Where a display dinosaur's tail bends, its foam skin stops short and something must carry the surface on across the gap. This part covers the left side of one such joint. Measured forward from the upright hinge axis, the rear skin ends about 5 mm behind it and the front skin begins about 120 mm ahead. At the hinge the tail is 605 mm high and 195 mm wide to each side. The hinge turns 11° each way, many times an hour. Both skins are scored with wrinkles that should run on. A matching half on the right meets this one along the back and the belly, and the belly joint must open for access to the hinge. It works outdoors in rain and sun. Twenty a year.

At the flank the surface is 195 mm from the hinge, so 11° lengthens it by 195 x 0.19 = 37 mm. Over a gap of about 125 mm that is 30%. Foam thick enough to hold its shape would fight the motor and tear, while stretch cloth takes it.

The cloth with its coat is 1 mm thick. It is drawn over a form with the same wrinkles as the skins, trimmed, and coated with silicone so that joint and skin look alike and shed water.

It laps about 25 mm onto each rim, which gives the glue a band all round. Its inner face follows the foam's own surface there, so it lies flat without puckering. Front and rear edges are cut in parallel planes. The upper and lower edges end on the middle plane, where the halves are sewn, and the belly seam can be unpicked.

CAD program (FreeCAD, mm):

```python
"""Left middle tail gaiter."""

import math

import FreeCAD as App
import Part
from FreeCAD import Vector

RIGHT, LEFT = -1, 1
NECK_YAW_X = 1225  # from here on in the trunk's frame: origin on the hip axis, x along the spine
NECK_PITCH_Z = 15
HEAD_RISE = 52  # slope of neck and skull on the trunk
NECK_LENGTH, JAW_DROP = 545, 135  # from the pitch axis to the jaw hinge, along the head and down
TAIL_X = (-510, -1130, -1700)  # the three upright hinges of the tail
BLOCK_RISE = 36.5  # shaft height of a UCP205
YOKE_REACH = 56  # from the yaw axis to the back of the yoke's face plate
THICK = 12  # plate that takes M10 and M12 threads
NECK_PITCH = (NECK_YAW_X + YOKE_REACH + THICK + BLOCK_RISE, NECK_PITCH_Z)


def pitched(x, z, angle):
    """A frame at (x, z) whose own x points up by angle."""
    return App.Placement(Vector(x, 0, z), App.Rotation(Vector(0, 1, 0), -angle))


HEAD_ON_TRUNK = pitched(*NECK_PITCH, HEAD_RISE) * App.Placement(Vector(NECK_LENGTH, 0, -JAW_DROP), App.Rotation())


def spot(place, *point):
    """Where a point of that frame lies."""
    return place.multVec(Vector(*point))


def flat(place, x, z):
    """The same, seen from the side."""
    point = spot(place, x, 0, z)
    return point.x, point.z


def polar(length, angle, start=(0, 0)):
    return start[0] + length * math.cos(math.radians(angle)), start[1] + length * math.sin(math.radians(angle))


def bearing_of(a, b):
    return math.degrees(math.atan2(b[1] - a[1], b[0] - a[0]))


def polygon(points):
    return Part.Face(Part.makePolygon([*points, points[0]]))


def pairwise(items):
    return list(zip(items, items[1:]))


SKULL = [
    (60, 245, 60, -175, 192, 2.3, 3.2, 0.6),
    (130, 245, 130, -150, 190, 2.3, 3.4, 0.62),
    (205, 222, 205, -150, 188, 2.4, 3.4, 0.64),
    (290, 240, 290, -190, 186, 2.6, 3.4, 0.62),
    (370, 246, 370, -205, 172, 3.0, 3.4, 0.6),
    (450, 228, 450, -175, 152, 3.0, 3.4, 0.62),
    (520, 196, 520, -158, 132, 2.6, 3.4, 0.68),
    (610, 184, 610, -160, 124, 2.4, 3.4, 0.7),
    (700, 158, 700, -170, 118, 2.3, 3.4, 0.7),
    (780, 122, 780, -160, 108, 2.3, 3.2, 0.7),
    (835, 70, 835, -145, 88, 2.3, 3.0, 0.66),
    (868, 18, 868, -125, 58, 2.2, 2.6, 0.6),
    (882, -30, 882, -95, 22, 2.0, 2.0, 0.5),
]
NAPE = (*flat(HEAD_ON_TRUNK, *SKULL[0][:2]), *flat(HEAD_ON_TRUNK, *SKULL[0][2:4]), *SKULL[0][4:])
BODY = [
    (-2455, 545, -2465, 520, 10, 2.0, 2.0, 0.5),
    (-2400, 545, -2420, 455, 34, 2.0, 2.0, 0.5),
    (-2275, 523, -2275, 319, 60, 2.1, 2.0, 0.48),
    (-2000, 452, -2000, 119, 100, 2.2, 2.0, 0.45),
    (TAIL_X[2], 392, TAIL_X[2], -45, 135, 2.2, 2.0, 0.45),
    (-1400, 345, -1400, -180, 168, 2.3, 2.0, 0.45),
    (TAIL_X[1], 325, TAIL_X[1], -280, 195, 2.3, 2.1, 0.45),
    (-820, 345, -820, -375, 220, 2.4, 2.1, 0.45),
    (TAIL_X[0], 400, TAIL_X[0], -455, 245, 2.7, 2.2, 0.45),
    (-260, 445, -260, -525, 268, 3.2, 2.2, 0.42),
    (0, 450, 0, -605, 288, 3.2, 2.3, 0.42),
    (240, 412, 240, -625, 306, 2.8, 2.3, 0.44),
    (560, 420, 560, -580, 338, 2.4, 2.3, 0.46),
    (820, 402, 820, -540, 338, 2.3, 2.3, 0.48),
    (1020, 375, 1060, -530, 320, 2.3, 2.4, 0.5),
    (1070, 366, 1215, -477, 306, 2.3, 2.4, 0.5),
    (1110, 358, 1326, -398, 293, 2.25, 2.3, 0.5),
    (1235, 332, 1428, -314, 270, 2.2, 2.2, 0.48),
    (1325, 322, 1500, -262, 251, 2.2, 2.1, 0.48),
    (1392, 353, 1558, -227, 250, 2.2, 2.0, 0.48),
    (1454, 359, 1610, -187, 247, 2.2, 2.0, 0.5),
    (1496, 363, 1712, -68, 238, 2.2, 2.0, 0.5),
    (1535, 400, 1800, -22, 226, 2.2, 2.1, 0.5),
    (1560, 448, 1868, 4, 214, 2.2, 2.3, 0.5),
    (1574, 498, 1905, 140, 202, 2.2, 2.8, 0.55),
    NAPE,
]
WAIST_ROW = 11  # the row at which the hip's and the chest's skins meet
GAITERS = {  # rear, rear rim, front rim, front
    "tip tail": (3.85, 3.93, 4.25, 4.33),
    "middle tail": (5.89, 5.98, 6.39, 6.47),
    "root tail": (7.97, 8.05, 8.84, 8.93),
    "neck": (16, 16.25, 19.55, 20),
}
CLOTH = 1
BODY_RELIEF = [
    (-16, 42, [(560, -200), (420, -400), (225, -510)]),
    (-14, 38, [(700, -340), (500, -490), (270, -560)]),
    (-12, 34, [(800, -430), (690, -520), (420, -590)]),
    (-16, 28, [(200, 410), (270, 300), (285, 80)]),
    (12, 30, [(130, 420), (200, 300)]),
    (50, 140, [(1070, 40), (1150, -200)]),
    (52, 105, [(1190, -170), (1175, -260)]),
    (-28, 60, [(1000, -200), (880, -370)]),
    (-12, 45, [(-520, -290), (-1300, -105), (-2000, 210)]),
    (-8, 22, [(595, -215), (505, -320), (330, -365), (235, -435)]),
    (-12, 20, [(115, 285), (215, 185), (280, 85), (345, 95), (320, 230)]),
    (-7, 22, [(-1030, -20), (-950, -125), (-840, -235)]),
    (-30, 17, [(1190, 345), (1240, 195), (1280, 30), (1315, -115), (1335, -200)]),  # the four folds that give the nape its length for a nod
    (-22, 15, [(1255, 330), (1290, 200), (1330, 60)]),
    (-28, 17, [(1320, 325), (1355, 175), (1400, 50), (1445, -140)]),
    (-20, 15, [(1385, 350), (1420, 220), (1465, 60)]),
    (30, 42, [(1470, -90), (1570, -110), (1660, -55), (1715, 110), (1745, 310)]),
    (-22, 34, [(1420, -215), (1580, -190), (1725, -75), (1790, 110), (1800, 280)]),
    (-22, 24, [(1480, 360), (1530, 200), (1600, 110)]),
    (-20, 20, [(1562, 458), (1640, 330), (1670, 250)]),
    (-14, 18, [(1645, 475), (1705, 420), (1730, 340), (1705, 200)]),
    (16, 30, [polar(233, angle) for angle in range(-125, 10, 26)]),  # the bead that shuts the slot behind the thigh
]
BODY_RIBS = [(7, 110, [(-1750, -60), (-1130, -290), (-500, -460), (0, -600), (450, -600)]), (11, 120, [(1470, 360), (1520, 370), (1570, 450)])]
BODY_FLUTES = [(4.5, 70, [(1440, -255), (1590, -170), (1700, -50), (1810, 40)])]
BODY_POINTS = 40
WRINKLE_STEPS = {0: 26, WAIST_ROW: 22, GAITERS["neck"][1]: 14, GAITERS["neck"][2]: 22, GAITERS["neck"][3]: 16}  # from that row on
WRINKLE = 1.4  # half the depth of the scored wrinkles


def course(rows):
    """The run to each row, and the row at any run, on curves that never overshoot."""
    steps = [(math.dist(a[:2], b[:2]) + math.dist(a[2:4], b[2:4])) / 2 for a, b in pairwise(rows)]
    marks = [0]
    for step in steps:
        marks.append(marks[-1] + step)
    rates = [[(v - u) / h for u, v in zip(a, b)] for (a, b), h in zip(pairwise(rows), steps)]
    slopes = [rates[0], *([2 * p * q / (p + q) if p * q > 0 else 0 for p, q in zip(a, b)] for a, b in pairwise(rates)), rates[-1]]

    def row(run):
        k = min(max(sum(mark <= run for mark in marks) - 1, 0), len(steps) - 1)
        t, h = (run - marks[k]) / steps[k], steps[k]
        return [(1 + 2 * t) * (1 - t) ** 2 * a + t * (1 - t) ** 2 * h * p + t * t * (3 - 2 * t) * b + t * t * (t - 1) * h * q for a, b, p, q in zip(rows[k], rows[k + 1], slopes[k], slopes[k + 1])]

    return marks, row


def run_to(marks, number):
    k = min(int(number), len(marks) - 2)
    return marks[k] + (marks[k + 1] - marks[k]) * (number - k)


def row_at(rows, number):
    """The section at a row's number, or between two rows."""
    marks, row = course(rows)
    return row(run_to(marks, number))


def on_row(row, turn, lift=0.0):
    """The point of a section on the -y side, from the back (turn 0) round to the belly (1), lifted off the skin."""
    bx, bz, fx, fz, width, full_back, full_belly, widest = row
    depth = math.hypot(fx - bx, fz - bz)
    c, s = math.cos(math.pi * turn), abs(math.sin(math.pi * turn))
    reach, n = (widest * depth, full_back) if c > 0 else ((1 - widest) * depth, full_belly)
    r = (abs(c) ** n + s**n) ** (-1 / n)
    along, sideways = math.copysign(abs(c) ** (n - 1), c) / reach, s ** (n - 1) / width
    out = lift / math.hypot(along, sideways)
    t = widest - (reach * r * c + out * along) / depth
    return (bx + (fx - bx) * t, -(width * r * s + out * sideways) * (0 < turn < 1), bz + (fz - bz) * t)


def raised(relief, x, z):
    """How far the muscles and folds lift the skin at that place."""
    total = 0
    for height, width, line in relief:
        gaps = [math.dist((x, z), line[0])]
        for (ax, az), (bx, bz) in pairwise(line):
            t = min(max(((x - ax) * (bx - ax) + (z - az) * (bz - az)) / ((bx - ax) ** 2 + (bz - az) ** 2), 0), 1)
            gaps.append(math.dist((x, z), (ax + t * (bx - ax), az + t * (bz - az))))
        total += height * math.exp(-((min(gaps) / width) ** 2))
    return total


def on_skin(row, turn, lift=0.0, relief=()):
    return on_row(row, turn, lift + raised(relief, *on_row(row, turn)[::2]) * min(row[4] / 60, 1))


def drafted(line):
    """A line of the skin with every hollow filled that would lock the mould along back or belly."""
    points, middle = [Vector(*p) for p in line], len(line) // 2
    way = (points[-1] - points[0]).normalize()
    for k, sense in [(k, -1) for k in range(middle - 1, -1, -1)] + [(k, 1) for k in range(middle + 1, len(line))]:
        step = points[k] - points[k - sense]
        points[k] = points[k] + way * (sense * max(0.03 * abs(step.y) - sense * step.dot(way), 0))
    return points


def wrinkled(rows, first, last, step=22, points=24, relief=(), ribs=(), flutes=(), wrinkle=WRINKLE):
    """The crests and furrows of the skin between two rows, each as a line of points."""
    marks, row = course(rows)
    start, end = run_to(marks, first), run_to(marks, last)
    count = max(round((end - start) / step), 1)
    lines = []
    for i in range(count + 1):
        run, free = start + (end - start) * i / count, min(i, count - i, 4) / 4
        line = []
        for j in range(points + 1):
            turn = j / points
            here = row(run + free * step * 0.45 * math.sin(7 * turn + i * 0.3) * math.sin(math.pi * turn) ** 2)
            x, _, z = on_row(here, turn)
            scored = wrinkle * (-1) ** i * math.cos(5 * turn + 0.45 * i + 1.5 * math.sin(0.8 * i)) + raised(ribs, x, z) * (i % 2)
            line.append(on_skin(here, turn, scored * (free > 0) * min(here[4] / 45, 1) + raised(flutes, x, z) * (j % 2), relief))
        lines.append(drafted(line))
    return lines


def faceted(lines, like=None):
    """The facets of a skin that runs from line to line, each about as large as a big scale.
    Its creases may run like those of the lines that it lies on."""
    faces, guide = [], like or lines
    for i, (near, far) in enumerate(pairwise(lines)):
        for j, ((a, b), (d, c)) in enumerate(zip(pairwise(near), pairwise(far))):
            shorter = guide[i][j].distanceToPoint(guide[i + 1][j + 1]) < guide[i][j + 1].distanceToPoint(guide[i + 1][j])
            faces += [(a, b, c), (a, c, d)] if shorter else [(a, b, d), (b, c, d)]
    return faces


def body_skin(first, last):
    """The lines between two rows; each lap of a gaiter is a stretch of its own, so that cloth and foam have it alike."""
    stops = [first, *(number for rows in GAITERS.values() for number in rows if first < number < last), last]
    lines = []
    for start, end in pairwise(stops):
        step = WRINKLE_STEPS[max(number for number in WRINKLE_STEPS if number <= start)]
        lines += wrinkled(BODY, start, end, step, BODY_POINTS, BODY_RELIEF, BODY_RIBS, BODY_FLUTES)[bool(lines):]
    return lines


def gaiter_frame(name):
    """On the gaiter's rear edge; both its edges are square to x."""
    row = row_at(BODY, GAITERS[name][0])
    return pitched(*row[:2], bearing_of(row[:2], row[2:4]) + 90)


def gaiter_lines(name):
    back = gaiter_frame(name).inverse()
    return [[back.multVec(point) for point in line] for line in body_skin(GAITERS[name][0], GAITERS[name][3])]


def clothed(grid):
    """The same lines, one cloth further out; the first and the last stay in their planes."""

    def lifted(i, j):
        here = grid[i][j]
        along = [(grid[i + k][j] - here) * k for k in (-1, 1) if 0 <= i + k < len(grid)]
        around = [(grid[i][j + k] - here) * k for k in (-1, 1) if 0 <= j + k <= BODY_POINTS]
        normals = [a.cross(b).normalize() for a in along for b in around]
        mean = sum(normals, Vector()) * (-1 / len(normals))
        way = Vector(mean.x * (len(along) > 1), mean.y * (len(around) > 1), mean.z)
        return here + way * (CLOTH / way.dot(mean))

    return [[lifted(i, j) for j in range(BODY_POINTS + 1)] for i in range(len(grid))]


def gaiter(name, side):
    """One half, as it lies at rest; the two are sewn together along back and belly."""
    if side == LEFT:
        return gaiter(name, RIGHT).mirror(Vector(0, 0, 0), Vector(0, 1, 0))
    inner = gaiter_lines(name)
    outer = clothed(inner)
    faces = faceted(outer, inner) + [face[::-1] for face in faceted(inner)]
    # the edges at rear and front, then the seams along back and belly
    faces += [inner[0] + outer[0][::-1], outer[-1] + inner[-1][::-1]]
    faces += [
        [line[0] for line in outer] + [line[0] for line in inner[::-1]],
        [line[-1] for line in inner] + [line[-1] for line in outer[::-1]],
    ]
    return Part.makeSolid(Part.makeShell([polygon(face) for face in faces])).removeSplitter()


result = gaiter("middle tail", LEFT)
Part.show(result)
```
